The base joins two side plates and carries a loaded cassette, 101 N, on three locating blocks. Datum: x=0 at the plates' mid-length, forward positive; y=0 on the centre line.

Side plates: inner faces y=±183.7; grooves 5.2 high and 4 deep; screws on the base's mid-plane at x=−66.5 and 53.5, reaching 7.2 in.

Blocks, 56 x 40, lie underneath, lengthwise on lines from (1.1, 0). Centres: 102 out at 180°, 118 out at ±55.2°. From each centre, outward/anticlockwise: threads M3 at 15/−10 and −15/10; 3 mm dowels, 2.5 proud, at 20/14 and −20/−14. The block screws have ultra-low heads, 6 across and 1.3 high.

A flat cover lies on top, with M3 screws at (−117, ±147), (−117, −36), (86, ±126), (86, 0). A tag needs two 3 mm through holes, at (52, 47) and (33, 57).

A sliding comb, 13 wide at x=88, has its inner face at y=183.7 and must not lean inward. Light weight matters. 600 a year.

I choose 5 mm 6061-T6 plate: it fits the 5.2 grooves, and an M3 thread in its edge keeps 1 mm of metal above and below. It is milled on a vacuum fixture, with dowel holes and edges in one set-up, because they tie the blocks to the side plates. Then it is anodised.

The plate is 244 x 375.4. Two windows take out about 0.5 kg and leave metal above the blocks, along the edges and between them. The price is stiffness: how far it springs under 101 N needs testing.

The block screws go in from above and their heads are sunk 1.5, so the cover lies flat. Dowel holes are blind, 3.5 deep, and reamed to 3.02 for a sliding fit. A notch 22 wide lets the comb pass; its floor at y=183.5 stands 0.2 from the comb and keeps it in its groove. The notch's R3.5 corners still leave 15 of straight edge for the 13 mm comb.

CAD program (OpenSCAD, mm):

```openscad
// Base.

$fn = 96;

WIDTH = 391.4;
SIDE_T = 12;
INNER = WIDTH / 2 - SIDE_T;
PLAY = 0.1;
THREAD_PITCH = 0.5;  // M3
CORE = 3 - THREAD_PITCH;
CLEAR = 3.4;
CBORE_D = 6.5;
DOWEL_SLIP = 3.02;
FRAME_D = 400;
GROOVE_DEPTH = 4;
STOP_X = -88;
STOP_W = 12;
STOP_T = 8;
STOP_SUNK = 3;
STOP_BEVEL = 6.7;
FRAME_X = STOP_X + STOP_W / 2 - STOP_BEVEL
    + sqrt(pow(FRAME_D / 2, 2) - pow(INNER + STOP_SUNK - STOP_T, 2));
COMB_X = 88;
BASE_X = [-133, 111];
BASE_T = 5;
BASE_HALF = INNER + GROOVE_DEPTH;
BASE_WINDOW = [[-93, 27.5], [9, 27.5], [9, 109], [86, 140], [86, 175], [-93, 175]];
BASE_R = 8;
BASE_SCREWS = [-66.5, 53.5];
BASE_TAP = [3, 8.5, 10];  // size, thread depth, drill depth
BASE_NOTCH_W = 22;  // passes the comb and keeps its lower end in the way
BASE_NOTCH_R = 3.5;
COVER_SCREWS = [[-117, -147], [-117, -36], [-117, 147], [86, -126], [86, 0], [86, 126]];
TAG_HOLES = [[52, 47], [33, 57]];
TAG_D = 3;
VEE_HOLES = [[15, -10], [-15, 10]];
VEE_SEAT = 3.5;
VEE_DOWELS = [[20, 14], [-20, -14]];
DOWEL_PROUD = 2.5;
DOWEL_SOCKET = DOWEL_PROUD + 1;
VEE_ANGLE = atan2(115, 80);
VEE_PLACES = [[180, 102], [VEE_ANGLE, 118], [-VEE_ANGLE, 118]];  // angle, radius
eps = 0.01;

// Polygon with rounded corners, both outer and inner.
module rounded(points, radius) {
    offset(r = -radius) offset(delta = radius)
        offset(r = radius) offset(delta = -radius)
            polygon(points);
}

module through_hole(d) {
    translate([0, 0, -eps])
        cylinder(d = d, h = BASE_T + 2 * eps);
}

// A blind hole that ends in the point of its drill.
module drilled(d, depth, point = 118) {
    rotate_extrude()
        polygon([
            [0, -eps],
            [d / 2, -eps],
            [d / 2, depth],
            [0, depth + d / 2 / tan(point / 2)]
        ]);
}

module blind_thread(size, thread_depth, drill_depth) {
    translate([0, 0, -eps])
        cylinder(d = size, h = thread_depth + eps);
    drilled(CORE, drill_depth);
}

module counterbored_hole() {
    through_hole(CLEAR);
    translate([0, 0, VEE_SEAT])
        cylinder(d = CBORE_D, h = BASE_T - VEE_SEAT + eps);
}

module at_vees(holes) {
    for (place = VEE_PLACES, hole = holes)
        translate([FRAME_X, 0, 0])
            rotate([0, 0, place[0]])
                translate([place[1] + hole[0], hole[1], 0])
                    children();
}

module base_notch() {
    y = INNER - 2 * PLAY;
    offset(r = BASE_NOTCH_R) offset(delta = -BASE_NOTCH_R)
        translate([COMB_X - BASE_NOTCH_W / 2, y])
            square([BASE_NOTCH_W, WIDTH / 2 - y]);
}

module base_outline() {
    difference() {
        translate([BASE_X[0], -BASE_HALF])
            square([BASE_X[1] - BASE_X[0], 2 * BASE_HALF]);
        for (side = [0, 1])
            mirror([0, side])
                rounded(BASE_WINDOW, BASE_R);
        base_notch();
    }
}

module base() {
    difference() {
        linear_extrude(BASE_T) base_outline();

        for (at = COVER_SCREWS)
            translate(at) through_hole(3);

        at_vees(VEE_HOLES) counterbored_hole();

        at_vees(VEE_DOWELS) drilled(DOWEL_SLIP, DOWEL_SOCKET, point = 140);

        for (at = TAG_HOLES)
            translate(at) through_hole(TAG_D);

        for (x = BASE_SCREWS, edge = [-1, 1])
            translate([x, edge * BASE_HALF, BASE_T / 2])
                rotate([edge * 90, 0, 0])
                    blind_thread(BASE_TAP[0], BASE_TAP[1], BASE_TAP[2]);
    }
}

base();
```
